- Job: the core of a scrubbing roller under a pool robot. It carries a rubber brush mat and turns it at 64 rpm under water.
- Length: 126 mm. Positions count from the inner end.
- Mat: wrapped round the core; its bore tapers from 67.2 mm at the inner end to 64.8 mm at the outer. It closes with three T-shaped tabs, 16 mm long, with necks 4.8 mm and heads 6.4 mm wide, centred at 23, 63 and 103 mm. The mat's 1.4 mm seam splits each tab down its middle, so each edge of the mat carries one half.
- Drive, outer end: a hexagon 14 mm long, which tapers by 0.55° a side from 12 mm across flats at its root to 11.7 mm at its tip, with a 3.5 mm tapping screw through its middle.
- End cap, inner end: a plug of 61.8 mm with two opposite barbs, 5.6 mm wide, which begin 4 mm in and reach 62.9 mm across.
- Torque: 2.3 N m if the brush jams.

The mat must be replaceable. Two go into each robot, so 40,000 a year.

A roller this size is best hollow, so it is a tube of ABS, moulded over one long core that draws out at the inner end. The outside follows the mat's taper, which also gives the mould its 0.55° of draft. The wall is 2.6 mm.

The outer end is closed by a 3 mm wall with a hexagonal socket, 12.1 mm across flats at its mouth and 14 mm deep. It tapers like the drive, to 11.8 mm at its floor, so 0.05 mm stays free on each face. A jam's 2.3 N m presses on its six faces with at most 7 MPa, well within ABS. Behind the socket, a boss takes the drive's screw. The corner between tube and end wall is rounded to 2 mm inside, where the torque turns into the tube.

Three slots of 17 x 5 mm let the tabs' soft heads be pushed through and catch behind the wall, so a worn mat comes off without tools. Two windows near the inner end take the cap's barbs. Side slides form slots and windows.

The model, in CadQuery:

```python
"""Brush holder."""

import math
import cadquery as cq

WALL = 3
COVE = 2
DRAFT = 1
DEEP_DRAFT = 0.55
PILOT = {2.9: 2.4, 3.5: 2.9, 4.2: 3.5}  # core holes for ISO 7049 tapping screws
BRUSH_L = 126
HOLDER_R = 33
TAB_Z = (23, 63, 103)
TAB_L = 16
HEX_AF = 12
HEX_L = 14
CAP_BARB_Z = 4
CAP_BARB_W = 6


def lean(height, angle=DRAFT):
    return abs(height) * math.tan(math.radians(angle))


def boss(z, d, h, draft=DRAFT):
    """Round, d at its root and drawn in by the draft; it grows downward from z."""
    return cq.Workplane(
        obj=cq.Solid.makeCone(d / 2, d / 2 - lean(h, draft), h, cq.Vector(0, 0, z), cq.Vector(0, 0, -1))
    )


def pilot(z, screw, h):
    """The core hole for a tapping screw, from its mouth."""
    return boss(z, PILOT[screw], h, DEEP_DRAFT)


def hexagon(af, z, h, draft):
    across_corners = 1 / math.cos(math.radians(30))
    return (
        cq.Workplane("XY", origin=(0, 0, z))
        .polygon(6, af * across_corners)
        .workplane(offset=h)
        .polygon(6, (af - 2 * lean(h, draft)) * across_corners)
        .loft(ruled=True)
    )


def holder_r(z):
    return HOLDER_R + 0.6 - lean(z, DEEP_DRAFT)


def tab_slots(reach=8):
    return (
        cq.Workplane("YZ", origin=(HOLDER_R - 4, 0, 0))
        .pushPoints([(0, z) for z in TAB_Z])
        .rect(5, TAB_L + 1)
        .extrude(reach)
    )


def barb_windows():
    return cq.Workplane("XY", origin=(0, 0, CAP_BARB_Z + 1.9)).box(2 * (HOLDER_R + 4), CAP_BARB_W + 0.4, 4.4)


def make_brush_holder():
    end, floor = BRUSH_L - WALL, BRUSH_L - HEX_L
    return (
        cq.Workplane("XZ")
        .polyline([
            (holder_r(0) - 2.6, 0),
            (holder_r(0), 0),
            (holder_r(BRUSH_L), BRUSH_L),
            (0, BRUSH_L),
            (0, end),
            (holder_r(end) - 2.6, end),
        ])
        .close()
        .revolve(360, (0, 0, 0), (0, 1, 0))
        .union(hexagon(HEX_AF + 5, end, floor - 2.5 - end, DRAFT))
        .edges("%CIRCLE")
        .filter(lambda e: abs(e.Center().z - end) < 0.1)
        .fillet(COVE)
        .union(boss(floor - 2.5, 7.4, 11))
        .cut(hexagon(HEX_AF + 0.1, BRUSH_L, -HEX_L, DEEP_DRAFT))
        .cut(pilot(floor, 3.5, 14))
        .cut(tab_slots())
        .cut(barb_windows())
    )


result = make_brush_holder()
```
